Three of these carry a cabinet door of about 15 kg on concealed hinges, 1,500 a year. Taking the hinge axis as datum, a fixed 5 mm pin must turn freely in the lug, between door knuckles 8 across whose ends lie 20 above and 20.5 below the lug's middle; the lug stands on a 2 mm sheet whose front face is 11 behind the axis, held by M4 x 10 screws from behind with 1 mm washers, 6 toward the cabinet's middle and 12 above and below, and an upright wall stands 11.5 to that side, its front turned back over the lug as a lip, whose edge is 4.5 from the axis and whose rear face is 1.5 in front of it. The door's 2.5 mm flange, its outside 6.5 from the axis and its edge 2 in front of it when shut, must swing freely to 120° but be stopped before 130°, even by a 50 N push 0.55 m out, in a place that gets wet.

The stop sets the load. A push of 50 N at 0.55 m is 27.5 N m, or 9.2 N m for each lug, and the flange meets it only some 5 mm from the axis: about 1.8 kN.

The body is one profile 40 mm long, so it fills the space between the knuckles. Round the pin it is 7.8 across, which lets the door pass but leaves only 1.25 mm of wall beside the 5.3 bore. A slam adds to the load, so I choose 42CrMo4, quenched and tempered, and zinc plated against the wet.

A slanted face lies where the flange's edge arrives at 127°, 7° beyond the normal travel. The foot reaches 10 mm to the side, with two M4 threads 8 mm deep for the 7 mm of screw that come through.

Investment casting gives the slanted faces without milling; bore and threads are then drilled in a jig.

CAD program (OpenSCAD, mm):

```openscad
// Hinge lug, about the hinge's axis: x points away from the cabinet's middle, y back to the sheet, z up. Its slanted face stops the door at 127 degrees

$fn = 96;

RIM_Y = 22;
DOOR_W = 594;
DOOR_T = 2.5;
DOOR_R = 1.5;
HINGE_X = 290.5;
HINGE_Y = 11;
HINGE_BORE = 5.3;
KNUCKLE_D = 8;
LUG_L = 40;
LUG_W = 10;
HINGE_NOTCH = 2;
HINGE_SCREWS = [for (z = [-12, 12]) [-6, z]];
HINGE_SWING = 127;

function unit(v) = v / norm(v);

function swing(p, a) = [p.x * cos(a) - p.y * sin(a), p.x * sin(a) + p.y * cos(a)];

// The arc of radius r that rounds corner p between its neighbours a and b.
function arc(a, p, b, r) =
    let (
        u = unit(a - p),
        v = unit(b - p),
        half = acos(u * v) / 2,
        centre = p + unit(u + v) * r / sin(half),
        start = p + u * r / tan(half) - centre,
        turn = (cross(u, v) < 0 ? 1 : -1) * (180 - 2 * half),
        steps = ceil($fn * abs(turn) / 360)
    )
    [for (i = [0:steps]) centre + swing(start, turn * i / steps)];

// A face through corners [x, y] or [x, y, radius].
module outline(points) {
    n = len(points);
    corners = [for (p = points) [p.x, p.y]];
    polygon([
        for (i = [0:n - 1])
            each len(points[i]) > 2
                ? arc(corners[(i + n - 1) % n], corners[i], corners[(i + 1) % n], points[i][2])
                : [corners[i]]
    ]);
}

module drill(d, length) {
    cylinder(d = d, h = length, center = true);
}

module hinge_casting() {
    foot = RIM_Y - HINGE_Y;
    flange = DOOR_W / 2 - HINGE_X + 0.3;
    near = swing([2.5, -HINGE_NOTCH], HINGE_SWING);
    far = swing([flange, -HINGE_NOTCH], HINGE_SWING);
    toe = swing([flange, DOOR_T + DOOR_R + 0.5 - HINGE_Y], HINGE_SWING);

    linear_extrude(height = LUG_L, center = true)
        union() {
            circle(r = KNUCKLE_D / 2 - 0.1);
            outline([
                [-3.5, -1.5],
                [0, 0],
                near,
                [far.x, far.y, 0.3],
                [toe.x, toe.y, 0.5],
                [toe.x, foot, 0.5],
                [-LUG_W, foot, 0.5],
                [-LUG_W, 3, 2]
            ]);
        }
}

difference() {
    hinge_casting();
    drill(HINGE_BORE, 2 * LUG_L);
    for (p = HINGE_SCREWS)
        translate([p[0], 0, p[1]])
            rotate([90, 0, 0])
                drill(4, 2 * RIM_Y); // tapped
}
```
